Steel fingers slide in and out under the pallets of a stacker. Each runs through two windows in 10 mm steel plates and needs a dry, replaceable bearing there.

Take the window's middle as datum, with y away from the loaded side. The window is 46.4 x 24.9 mm with 3 mm corners. Two M5 threads lie at (±11, -26) mm. The finger is 36 wide and 15 thick, powder coated, with square edges and an 11 mm slot along its middle. A catch 10 wide can stand 6 proud of its +y face. It passes only the plate nearer the finger's tip, whose window has a notch for it in the +y edge, 14 wide and up to y = 17.75 mm.

The finger moves 75 mm at 50 mm/s, always unloaded. Standing still, it presses toward -y with up to 3.1 kN. There is dust but no grease. Eight go into each machine, so 1,200 a year.

Acetal runs dry against a coated finger. A mould wouldn't pay at 1,200 a year, so the liner is milled from plate in two set-ups.

The body fills the steel window, 46 x 24.5 mm with 4 mm walls and as deep as the plate, so the steel backs it and the screws carry none of the stack. A 4 mm face with an ear takes the two M5 screws, which only keep it in. A small chamfer leads the body into the window.

The opening is 38 x 16.5 mm: 1 mm free at each side of the finger, and 1.5 mm in height. Round reliefs in its corners clear the finger's square edges. They and the finger's slot leave about 21 mm of contact width, so the pressure is 3,100 / (21 x 10) = 15 MPa.

The +y wall never bears the stack. It is cut through, 14 mm wide, for the catch.

The part in CadQuery (millimetres):

```python
"""Finger liner. It lines a window in a steel plate: the steel bears the load, and the screws in its ear only keep it in."""

import cadquery as cq

LEAD = 0.5  # chamfer that leads the body into the steel window
CLEAR = {3: 3.4, 4: 4.5, 5: 5.5, 6: 6.6, 8: 9, 10: 11}  # clearance holes
FINGER_T = 15
FINGER_W = 36
LINER_WINDOW, LINER_WALL, LINER_R, LINER_RELIEF = (FINGER_W + 2, FINGER_T + 1.5), 4, 3, 4
LINER = (LINER_WINDOW[0] + 2 * LINER_WALL, LINER_WINDOW[1] + 2 * LINER_WALL)
LINER_EAR = 33
LINER_EAR_T = 4
LINER_SCREWS = [(-11, -26), (11, -26)]
LINER_RELIEF_AT = (LINER_WINDOW[0] / 2 - 1.3, LINER_WINDOW[1] / 2 - 1.3)
BRIDGE_T = 10
PAWL_WAY = (14, 11)  # for the catch: wide, and high over the finger; the height is that of the notch in the steel, and isn't used here

ear = (
    cq.Workplane("XY")
    .center(0, (LINER[1] / 2 - LINER_EAR) / 2)
    .rect(LINER[0], LINER[1] / 2 + LINER_EAR)
    .extrude(LINER_EAR_T)
    .edges("|Z")
    .fillet(LINER_R)
)

liner = (
    cq.Workplane("XY")
    .rect(*LINER)
    .extrude(-BRIDGE_T)
    .edges("|Z")
    .fillet(LINER_R)
    .faces("<Z")
    .edges()
    .chamfer(LEAD)
    .union(ear)
)

openings = (
    cq.Workplane("XY")
    .rect(*LINER_WINDOW)
    .extrude(BRIDGE_T, both=True)
    .pushPoints([(0, LINER[1] / 2)])
    .rect(PAWL_WAY[0], LINER[1])  # in the side that never bears the stack
    .extrude(BRIDGE_T, both=True)
    .rarray(2 * LINER_RELIEF_AT[0], 2 * LINER_RELIEF_AT[1], 2, 2)
    .circle(LINER_RELIEF / 2)  # clears the finger's square edges
    .extrude(BRIDGE_T, both=True)
)
screws = (
    cq.Workplane("XY")
    .pushPoints(LINER_SCREWS)
    .circle(CLEAR[5] / 2)
    .extrude(BRIDGE_T, both=True)
)

result = liner.cut(openings).cut(screws)
```
